Each ear of this robot speaker is a push button. Design one piece that serves left and right. Datum (mm): the ear's axis, x outward from the head's middle, y rearwards.

The head's opening is a drop, 12.45 in radius, its point 18.2 behind the axis. The wall's inner face is at x 25.2 on the axis and leans inward by 0.6° to front and rear. Behind the point is a recess, 4.8 high, to y 20. A switch on the axis has a 3.5 wide plunger, its tip at x 23.8, and moves 0.25. A foam ring, 7.6 outside and 3.6 inside, lies round the plunger from x 22.3; it is 3 thick, should be squeezed to 2.2, and returns the key.

Allow 0.3 of free play before the switch. Clear the face housing in front: its wall slopes from x 20 at y −9.5 to x 23 at the opening's edge and x 24.5 at y −13.9. Arms pass outside x 38. The switch must survive normal use; the key must take a 30 N press. Annual quantity 200,000.

The key must stay in its hole, return by itself and click wherever it is pressed.

An ABS moulding with a flange behind the wall does this. The flange is 27.8 mm across and overlaps the round part of the opening by 1.45 mm. A 4 mm tab reaches y 19.6 and holds the point. The key can rock on flange and tab, so an off-centre press still reaches the switch.

Inside, a 2.8 mm post ends at x 24.1, which is the 0.3 mm of free play. A 30 N press puts 30 / 6.16 = 4.9 MPa on its tip. Four ribs end at x 24.5 and squeeze the foam to 2.2 mm.

Flange and skirt are cut back in front to clear the face housing. A press at the front edge tips the key about its tab: when the switch bottoms, the skirt there has gone in 0.55 × 31.85 / 19.6 = 0.9 mm, from x 25 to 24.1, still 1.1 mm clear. The outside is a hollow drop with a domed disc and a groove round it, ending at x 34.2. It is symmetrical about its middle height, so turning it over makes the other ear.

The model, in CadQuery:

```python
"""Ear key."""

import math
import cadquery as cq

WALL, RIB = 1.5, 1.1
DRAFT = 0.6  # degrees, on ribs, bosses and flat sides
SEAT = 0.05
SWITCH_SIZE = 6
SWITCH_BODY = 3.5
SWITCH_HIGH = 5
PLUNGER_D = 3.5
KEY_GAP = 0.3
KEY_PAD_SET = 2.2
EAR_R, EAR_NOSE, EAR_ROWS, EAR_DISC, EAR_DOME, EAR_TIP = 12.25, 5.75, [(26, 14.7, 6), (33.2, 9.3, 0.6)], 8.5, 25, 34.2
EAR_BASE, EAR_SEAT, EAR_FLANGE, EAR_FRONT, EAR_RELIEF, NOSE_TAB = 23.8, 25.2, 13.9, -8.5, 1.2, (4, 19.6)  # width and tip of the nose's tab
SMALL_BOARD = 1.2
EAR_BOARD_X = 17.6
BIG = 300
SLOPE = math.tan(math.radians(DRAFT))


def key_stem(root):
    """Over a switch that stands on the ear's board: a post for its plunger, and four ribs that rest on the foam ring."""
    plane = cq.Plane(origin=(root, 0, 0), xDir=(0, 1, 0), normal=(-1, 0, 0))
    high = root - EAR_BOARD_X - SMALL_BOARD
    post_long = high - SWITCH_HIGH - KEY_GAP
    rib_long = high - SWITCH_BODY - KEY_PAD_SET
    more = 2 * rib_long * SLOPE
    thick, wide = RIB + more, SWITCH_SIZE + 0.6 + more
    stem = cq.Workplane(plane).circle((PLUNGER_D - 0.7) / 2 + post_long * SLOPE).extrude(post_long, taper=DRAFT)
    for size in ((thick, wide), (wide, thick)):
        stem = stem.union(cq.Workplane(plane).rect(*size).extrude(rib_long, taper=DRAFT))
    return stem


def ring(points):
    edge = cq.Edge.makeSpline([cq.Vector(*p) for p in points], periodic=True, parameters=list(range(len(points) + 1)))
    return cq.Wire.assembleEdges([edge])


def ruled(*loops):
    return cq.Workplane(obj=cq.Solid.makeLoft([ring(loop) for loop in loops], True))


def ear_loop(x, radius, nose):
    """A drop whose point faces backward."""
    turns = [180 * t * (0.45 + 0.55 * abs(t)) for t in (k / 16 - 1 for k in range(32))]
    reaches = [radius + nose * math.exp(-(abs(turn) / 28) ** 1.6) for turn in turns]
    return [(x, r * math.cos(math.radians(turn)), r * math.sin(math.radians(turn))) for turn, r in zip(turns, reaches)]


def ear_body(inset=0.0, base=EAR_BASE):
    skirt = ruled(ear_loop(base, EAR_R - inset, EAR_NOSE), ear_loop(EAR_TIP, EAR_R - inset - 0.15, EAR_NOSE))
    (x0, r0, nose0), (x1, r1, nose1) = EAR_ROWS
    far = (base - 1 - x0) / (x1 - x0)
    return skirt.intersect(
        ruled(
            ear_loop(base - 1 - inset, r0 + (r1 - r0) * far - inset * 0.6, nose0 + (nose1 - nose0) * far),
            ear_loop(x1 - inset, r1 - inset * 0.6, nose1),
        )
    )


def ear_relief():
    """The front of an ear key's skirt is cut back, clear of the face housing."""
    long, corner = EAR_BASE + EAR_RELIEF, (False, False, True)
    front = cq.Workplane().box(long, BIG, 2 * BIG, centered=corner).translate((0, EAR_FRONT - BIG, 0))
    middle = cq.Workplane().box(long, BIG, 2 * EAR_DISC - 1, centered=corner).translate((0, -EAR_R / 2 - BIG, 0))
    return front.union(middle)


rim = EAR_ROWS[1][0]

# flange and nose tab behind the head's wall, on which the key rocks
flange = (
    cq.Workplane("YZ", origin=(EAR_BASE, 0, 0))
    .circle(EAR_FLANGE)
    .extrude(WALL)
    .moveTo(NOSE_TAB[1] / 2, 0)
    .rect(NOSE_TAB[1], NOSE_TAB[0])
    .extrude(WALL)
)

# the head's flat sides, with draft both ways from y = 0
half, reach = EAR_SEAT - SEAT, 50
head_flats = (
    cq.Workplane("XY")
    .polyline([
        (0, EAR_FRONT),
        (half + EAR_FRONT * SLOPE, EAR_FRONT),
        (half, 0),
        (half - reach * SLOPE, reach),
        (0, reach),
    ])
    .close()
    .extrude(BIG, both=True)
)

hollow = ear_body(WALL, EAR_BASE - 1).intersect(
    cq.Workplane().box(rim - 1.8, 2 * BIG, 2 * BIG, centered=(False, True, True))
)

# groove round the disc
groove = (
    cq.Workplane("XY")
    .polyline([(rim + 0.5, 0), (rim - 0.5, 0), (rim - 0.5, EAR_DISC - 0.2), (rim + 0.5, EAR_DISC + 0.4)])
    .close()
    .revolve(360, (0, 0, 0), (1, 0, 0))
)

# domed disc
dome = cq.Workplane().sphere(EAR_DOME).rotate((0, 0, 0), (0, 0, 1), 180).translate((EAR_TIP - EAR_DOME, 0, 0))
disc = (
    cq.Workplane("YZ", origin=(rim - 1, 0, 0))
    .circle(EAR_DISC - 0.5)
    .extrude(EAR_TIP + 2 - rim)
    .intersect(dome)
)

result = (
    flange.intersect(head_flats)
    .union(ear_body())
    .cut(ear_relief())
    .cut(hollow)
    .cut(groove)
    .union(disc)
    .union(key_stem(rim - 1.2))
)
```
